A wafer robot has two arms on one deck, each raised by an air cylinder. This part hangs below the deck on two uprights and carries both cylinders. Datum: its middle, x across, y along.

- Uprights: 12 mm thick, 244 mm long, centred on x = ±42, with M5 threads in their lower edges at y = ±36.5 and ±85.
- Cylinders: 50 mm square, centred at y = ±225, with M6 threads on a 32 mm square.
- Valve manifold: M4 threads at (-16, -19) and (10, 19).
- Two vacuum switches at (20, -139) and (-16, 168), each with two M3 screws 18 mm apart along y.
- Four hose clips, M3, at (-8, -97), (0, -113), (-15, 97) and (6, 113).
- A jammed lift pushes its cylinder down with 362 N; the end may give 0.5 mm.
- Nothing may stand out below the underside.
- Mass: 2 kg or less.
- 60 a year.

The cylinders stand far outside the uprights, so this is a plate with two overhanging ends. I mill it from 12 mm 6061-T6 and anodise it. It weighs 1.6 kg; steel would weigh 4.5 kg.

From the outer upright screws to a cylinder's axis is 225 - 85 = 140 mm. A jammed lift bends the end by 362 x 140³ / (3 x 69,000 x 13,824) = 0.35 mm. With the countersinks taken out of the width, the stress there is 362 x 140 x 6 / (74.4 x 12²) = 28 MPa.

The plate is 96 mm wide, flush with the uprights' outer faces, and 510 mm long, 5 mm past each cylinder. All screws from below are countersunk, which keeps the underside clear. The upright screws lie 6 mm from the edge: an M5 countersink of 10.8 mm leaves 0.6 mm, where an M6 one of 12.8 mm would break out. Switches and clips screw into M3 threads from above.

The part in build123d (millimetres):

```python
"""Foot plate."""

from types import SimpleNamespace
from build123d import *

CLEAR = {2: 2.4, 3: 3.4, 4: 4.5, 5: 5.5, 6: 6.6}
COUNTERSINK = {3: 6.5, 4: 8.96, 5: 10.8, 6: 12.8}  # the highest head does not stand proud
PLATE = 12
AXIS_Y = 225
FOOT_WIDTH, FOOT_LENGTH = 96, 510
UPRIGHT_X = (FOOT_WIDTH - PLATE) / 2
UPRIGHT_SCREWS_Y = (-85, -36.5, 36.5, 85)
UPRIGHT_SCREWS = [(s * UPRIGHT_X, y) for s in (-1, 1) for y in UPRIGHT_SCREWS_Y]
FOOT_SCREW = 5
CYL_SCREWS = [(x, y) for x in (-16, 16) for y in (-16, 16)]
MANIFOLD_X = -3
MANIFOLD_SCREWS = [(-13, -19), (13, 19)]
SWITCH_AT = {"A": (20, 86), "B": (16, 57)}
SWITCH_SCREWS_Y = (-9, 9)
HOSE_D = 4
CLIP_STRAP = 1
CLIP_EAR = 5
FLOOR_CLIPS = {"A": {"raise": (-1, 128, 180), "lower": (7, 112, 180)},  # for the lift's hoses on the foot plate, with the way to the screw
               "B": {"raise": (8, 128, 0), "lower": (1, 112, 180)}}
FOLD_HOME = 135
ROBOTS = [
    SimpleNamespace(name="A", base=Location((0, -AXIS_Y, 0)), raised=0, carriage=-22.5, heading=162, fold=FOLD_HOME, parked=0, ports=90, barbs=(-10, 234), switches=1, tie_z=213.5),
    SimpleNamespace(name="B", base=Location((0, AXIS_Y, 0), (0, 0, 180)), raised=8, carriage=-156.5, heading=23, fold=-102, parked=-82.5, ports=180, barbs=(90, 90), switches=-1, tie_z=211.5),
]
DOWN = (Align.CENTER, Align.CENTER, Align.MAX)


def top(z):
    return Plane.XY.offset(z)


def under(z=0):
    return Plane((0, 0, z), x_dir=(1, 0, 0), z_dir=(0, 0, -1))


def flipped(points):
    """Plan points as an underside has them."""
    return [(x, -y) for x, y in points]


def on_frame(robot, points):
    """A robot's plan points, as the frame has them."""
    return [tuple((robot.base * Pos(*p)).position)[:2] for p in points]


def both_robots(points):
    return [p for robot in ROBOTS for p in on_frame(robot, points)]


def holes(face, points, d, depth):
    with Locations(*[face.location * Pos(*p) for p in points]):
        Cylinder(d / 2, depth, align=DOWN, mode=Mode.SUBTRACT)


def countersunk(face, points, size, depth):
    holes(face, points, CLEAR[size], depth)
    with Locations(*[face.location * Pos(*p) for p in points]):
        Cone(size / 2, COUNTERSINK[size] / 2, (COUNTERSINK[size] - size) / 2, align=DOWN, mode=Mode.SUBTRACT)


def oblong(xs, ys, radius=0, z=0):
    """A rectangle between two x and two y."""
    with BuildSketch(top(z)) as sketch:
        with Locations((sum(xs) / 2, sum(ys) / 2)):
            Rectangle(xs[1] - xs[0], ys[1] - ys[0])
        if radius:
            fillet(sketch.vertices(), radius)
    return sketch.sketch


def centred(size):
    return -size / 2, size / 2


def switch_screws(robot):
    x, y = SWITCH_AT[robot.name]
    return [(x, y + along) for along in SWITCH_SCREWS_Y]


SWITCH_SCREWS = [p for robot in ROBOTS for p in on_frame(robot, switch_screws(robot))]
MANIFOLD_FIXINGS = [(MANIFOLD_X + x, y) for x, y in MANIFOLD_SCREWS]


def clip_axis(d):
    """Where a cable runs through its clip, from the clip's screw."""
    return -d / 2 - CLIP_EAR, 0, d / 2 + CLIP_STRAP


def clip_at(face, d, x, y, angle):
    """The place of a clip that holds its cable over that point of a face."""
    return face * Pos(x, y) * Rot(Z=angle) * Pos(X=-clip_axis(d)[0])


def floor_clip(r, name):
    return clip_at(r.base * Pos(Z=PLATE), HOSE_D, *FLOOR_CLIPS[r.name][name])


FLOOR_CLIP_SCREWS = [tuple(floor_clip(r, name).position)[:2] for r in ROBOTS for name in FLOOR_CLIPS[r.name]]

with BuildPart() as plate:
    extrude(oblong(centred(FOOT_WIDTH), centred(FOOT_LENGTH), 5), PLATE)
    countersunk(under(), UPRIGHT_SCREWS, FOOT_SCREW, PLATE)
    countersunk(under(), both_robots(CYL_SCREWS), 6, PLATE)
    countersunk(under(), flipped(MANIFOLD_FIXINGS), 4, PLATE)
    holes(top(PLATE), SWITCH_SCREWS + FLOOR_CLIP_SCREWS, 3, PLATE)

result = plate.part
```
